- Catches condensate, seal leakage, overflow and rinse water under an ice maker's freezing unit.
- Datum: the auger's axis, at the base sheet's top face; x right, y back.
- Room: x −112 to 177, y −317 to 286 mm.
- Passing through: an ice chute, 90 mm across, at (112.5, −134); a sensor with a 24 mm hexagon at (140, −215); four 16 mm spacers at (±88, ±50). The spacers stand on rails 25 mm high and carry the gear motor 50 mm above the base.
- Drain valve: lugs at (±22, −255), their underside 60 mm up, for 4.2 mm tapping screws.
- Outlet: at x = 0, 38.5 mm up, through a 27 mm hole in the back panel, whose outer face is at y = 290; takes a 25 mm hose. Before the panel it crosses the base's rim, at y = 286 to 288, in a notch 32 mm wide, open at the top, whose foot is 22.5 mm up.
- Water: 1.5 litres at once when rinsed, then 1.2 l/min. Descaler.
- 1,500 a year.

Six things pass through this tray, and each hole is a possible leak. Moulded collars solve that without seals, so I choose ABS, injection moulded with 2.5 mm walls.

The tray is 280 × 584 mm at its rim. Its floor falls 1° to the back, about 10 mm over its length. Collars round chute and sensor rise to the rim; those round the spacers end under the gear motor. Below these lower ones the tray holds about 2.5 litres, so a 1.5 litre rinse stays in even if the drain is slow.

The collars also reach down to base and rails and support the floor. Two bosses take the drain valve's screws.

The outlet is moulded on, about 25 mm across, and ends 25 mm behind the back panel. It needs a slide in the mould. Its bore lies 1 mm above the floor, so a film of water stays at the back.

The model, in FreeCAD:

```python
"""Drip tray. Takes condensate, the seal's weep, the overflow and the rinse to one drain

Origin: the middle of the cabinet's back, at the underside of the base sheet.
The brief's datum, the auger's axis at the sheet's top face, lies at (-265, -290, 2).
"""

import FreeCAD as App
import Part
from FreeCAD import Vector
from math import cos, radians, sin, tan

PLATE = 2
PILOT = 3.2
DRAFT, MOULD_DRAFT = 0.6, 1.5
RAIL_H = 25
DECK = PLATE + RAIL_H
AUGER_X = -265
AUGER_Y = -290
GEAR_FEET = (176, 100)
GEAR_BOLTS = [(AUGER_X + s * GEAR_FEET[0] / 2, AUGER_Y + t * GEAR_FEET[1] / 2) for t in (-1, 1) for s in (-1, 1)]
SPACER_D, SPACER_H = 16, 25  # the gear motor stands on steel spacers that pass through the drip tray
SENSOR = (-125, -505)
MOULD_WALL = 2.5
CHUTE_Y = -175
CHUTE_ANGLE = 40
CHUTE_D = 90
CHUTE = (AUGER_X - CHUTE_Y * sin(radians(CHUTE_ANGLE)), AUGER_Y + CHUTE_Y * cos(radians(CHUTE_ANGLE)))
DRIP, DRIP_AT, DRIP_Z, DRIP_FALL = (280, 584), (-232, -306), 72, 1
DRIP_BACK = DRIP_AT[1] + DRIP[1] / 2
DRIP_COLLARS = [(CHUTE, CHUTE_D + 2, PLATE, DRIP_Z), (SENSOR, 36, PLATE, DRIP_Z), *[(p, SPACER_D + 0.6, DECK, DECK + SPACER_H) for p in GEAR_BOLTS]]  # place, bore, foot, top
WASTE_AT, WASTE_D, WASTE_L = (AUGER_X, 40.5), 25, 25  # the head's one drain takes a 25 mm waste hose behind the back panel
TANK_Y = -545
DRAIN_VALVE = Vector(AUGER_X, TANK_Y, 74)
VALVE_LUGS = (-22, 22)


def drip_floor(rise):
    """The plane of the drip tray's underside, `rise` higher."""
    return App.Placement(Vector(0, DRIP_BACK, DECK + 0.2 + rise), App.Rotation(Vector(1, 0, 0), -DRIP_FALL))


def drip_floor_z(y):
    return DECK + 0.2 + MOULD_WALL / 2 + (DRIP_BACK - y) * tan(radians(DRIP_FALL))


def prism(points, direction):
    return Part.Face(Part.makePolygon(points + points[:1])).extrude(direction)


def drip_form(inset):
    x, y, r = DRIP[0] / 2 - inset, DRIP[1] / 2 - inset, 10 - inset
    lean = DRIP_Z * tan(radians(MOULD_DRAFT))
    # two drafted slabs form a cross, and a quarter cone fills each corner
    across = prism(
        [Vector(lean - x, r - y, 0), Vector(-x, r - y, DRIP_Z), Vector(x, r - y, DRIP_Z), Vector(x - lean, r - y, 0)],
        Vector(0, 2 * (y - r), 0),
    )
    along = prism(
        [Vector(r - x, lean - y, 0), Vector(r - x, y - lean, 0), Vector(r - x, y, DRIP_Z), Vector(r - x, -y, DRIP_Z)],
        Vector(2 * (x - r), 0, 0),
    )
    corners = []
    for s, t, angle in ((1, 1, 0), (-1, 1, 90), (-1, -1, 180), (1, -1, 270)):
        corner = Part.makeCone(r - lean, r, DRIP_Z, Vector(0, 0, 0), Vector(0, 0, 1), 90)
        corner.Placement = App.Placement(Vector(s * (x - r), t * (y - r), 0), App.Rotation(Vector(0, 0, 1), angle))
        corners.append(corner)
    form = across.multiFuse([along, *corners]).removeSplitter()
    above_floor = Part.makeBox(2000, 2000, 100, Vector(-1000, -1000, 0))
    above_floor.Placement = drip_floor(inset)
    return form.translated(Vector(*DRIP_AT, 0)).common(above_floor)


def drip_collars():
    """Solid upstands, widest at the floor: water can't reach what passes through them."""
    draft, collars = tan(radians(DRAFT)), []
    for (x, y), bore, foot, top in DRIP_COLLARS:
        floor = drip_floor_z(y)
        r = bore / 2 + MOULD_WALL + (top - floor) * draft
        lower = Part.makeCone(r - (floor - foot) * draft, r, floor - foot, Vector(x, y, foot))
        upper = Part.makeCone(r, bore / 2 + MOULD_WALL, top - floor, Vector(x, y, floor))
        collars.append(lower.fuse(upper))
    return collars


def waste_form(start, end, near, far):
    return Part.makeCone(near / 2, far / 2, end - start, Vector(WASTE_AT[0], start, WASTE_AT[1]), Vector(0, 1, 0))


def waste_bore():
    return waste_form(DRIP_BACK - 5, WASTE_L, WASTE_D - 5.6, WASTE_D - 4.6)


seat = DRAIN_VALVE.z - 12
tray = (
    drip_form(0)
    .fuse(waste_form(DRIP_BACK - 2, WASTE_L, WASTE_D + 0.6, WASTE_D - 0.2))
    .cut(drip_form(MOULD_WALL))
    .cut(waste_bore())
)
for collar in drip_collars():
    tray = tray.fuse(collar)
for (x, y), bore, foot, top in DRIP_COLLARS:
    tray = tray.cut(Part.makeCone(bore / 2 + (top - foot) * tan(radians(DRAFT)), bore / 2, top - foot, Vector(x, y, foot)))

# bosses for the drain valve
floor = drip_floor_z(DRAIN_VALVE.y)
for x in VALVE_LUGS:
    lug = Vector(DRAIN_VALVE.x + x, DRAIN_VALVE.y, floor)
    tray = tray.fuse(Part.makeCone(4.5, 4.2, seat - floor, lug))
    tray = tray.cut(Part.makeCone(PILOT / 2 - 0.15, PILOT / 2 + 0.1, seat - floor - 1.5, lug + Vector(0, 0, 1.5)))

result = tray.removeSplitter()
Part.show(result)
```
